A side panel closes the end of a cable frame. Near its front edge, top and bottom, it has nothing to screw to except a flat sheet return that lies at right angles to it. This part joins the two.

Datum: the corner line where the panel's inner face meets the return.
- The return is 38 mm wide from the corner and has a tapped M5 hole 18 mm from it.
- The panel, 1.5 mm thick, has a 6.6 mm hole 18 mm from the corner, in line with the other. An M5 × 6 screw comes from outside; nobody can hold a nut inside.
- Load: a quarter of an 8 kg panel, about 20 N, and knocks from passing trolleys.
- The same part must fit all four corners.
- Dry indoor air.
- Four a frame, 4,000 a year.

Two faces at right angles, each with one screw, call for a plain angle. It is stamped from 2 mm DC01, tumbled and powder coated; 4,000 a year of so small a piece carry a simple die.

Both legs are 30 mm long. That leaves 12 mm of sheet beyond each screw and stays within the 38 mm return. The width is 20 mm, and the free corners are rounded to 3 mm so that they don't cut hands or cables.

The leg on the return has a 5.5 mm clearance hole. The upright leg has to hold the thread itself, since no nut can be held inside. A collar drawn 2 mm inwards makes 4 mm of thread, five turns of M5, and the 6 mm screw reaches through all of it.

Both holes lie on the middle of the width, so the piece has no hand and fits every corner.

The model, in FreeCAD:

```python
"""Cleat. Angle on the return that takes a side panel's front screw"""

import FreeCAD as App
import Part
from FreeCAD import Vector

THICK = 2
M5_CLEAR = 5.5
COLLAR = 2
CLEAT_W, CLEAT_LEG, CLEAT_HOLE, CORNER = 20, 30, 18, 3


def collar(d=5, t=THICK, high=COLLAR):
    """Tapped hole, with a drawn collar on the far side of the sheet."""
    centre = Vector(0, 0, CLEAT_HOLE)
    along = Vector(1, 0, 0)
    boss = Part.makeCylinder((d + t) / 2, t + high, centre, along)
    bore = Part.makeCylinder(d / 2, t + high, centre, along)
    return boss, bore


def edge_at(shape, point):
    """The edge whose middle is at the point."""
    return min(shape.Edges, key=lambda e: (e.CenterOfMass - point).Length)


profile = Part.makePolygon([
    Vector(x, -CLEAT_W / 2, z)
    for x, z in [
        (0, 0),
        (CLEAT_LEG, 0),
        (CLEAT_LEG, THICK),
        (THICK, THICK),
        (THICK, CLEAT_LEG),
        (0, CLEAT_LEG),
        (0, 0),
    ]
])
cleat = Part.Face(profile).extrude(Vector(0, CLEAT_W, 0))

# The bend, inside radius equal to the sheet's thickness
cleat = cleat.makeFillet(2 * THICK, [edge_at(cleat, Vector(0, 0, 0))])
cleat = cleat.makeFillet(THICK, [edge_at(cleat, Vector(THICK, 0, THICK))])

# Rounded corners at the ends of both legs
corners = [e for e in cleat.Edges if abs(e.Length - THICK) < 1e-6]
cleat = cleat.makeFillet(CORNER, corners)

screw_hole = Part.makeCylinder(M5_CLEAR / 2, THICK, Vector(CLEAT_HOLE, 0, 0))
boss, bore = collar()

result = cleat.cut(screw_hole).fuse(boss).cut(bore).removeSplitter()
Part.show(result)
```
